Front strip for the vertical axis of a dispensing robot. It keeps fingers and glue away from the belt while the slide's two ribs pass on either side.

Depths are measured forward from the housing's back, widths from its centreline.
- The housing is 269 mm long, including a 6 mm cap at each end. Each cap offers a seat at depth 50, with M3 threads at ±18, 3 mm from the housing's end
- The slide's plate moves behind the strip, its front at depth 49
- The ribs' inner faces are at ±34.5, and a plate joins them in front, at depth 61
- A 10 N push at the middle must not make it touch the slide
- Make 400 a year

The strip spans 263 mm between its screws and has 1 mm behind it before it meets the slide. Thickness is the main choice.

At 3 mm thick and 68 mm wide, a 10 N push bends it by 10 x 263³ / (48 x 69,000 x 153) = 0.36 mm. At 2 mm the same push gives 1.2 mm, and it would rub.

The width leaves 0.5 mm to each rib, so the slots stay narrow. The section is constant, so I extrude it in aluminium 6063-T6 with its edges rounded to 0.8 mm, then saw it to 269 mm and drill four 3.2 mm holes. The screws go in from the front. Without them the strip slides out lengthwise behind the plate, and the axis is not disturbed.

The part in CadQuery (millimetres):

```python
"""Z cover: x runs along it from one end of the housing, y across from the centreline, z forward from the strip's back, which lies at depth 50."""

import cadquery as cq

COVER_T = 3
HEAD_H = 269
HEAD_HALF = 43
Z_CAP_T = 6
Z_COVER_SCREWS = (-18, 18)

result = (
    cq.Workplane("XY")
    .box(HEAD_H, 2 * (HEAD_HALF - 9), COVER_T, centered=(False, True, False))
    .edges("|X")
    .fillet(0.8)
    .faces(">Z")
    .workplane(origin=(0, 0, COVER_T))
    .pushPoints([(x, y) for x in (Z_CAP_T / 2, HEAD_H - Z_CAP_T / 2) for y in Z_COVER_SCREWS])
    .hole(3.2)
)
```
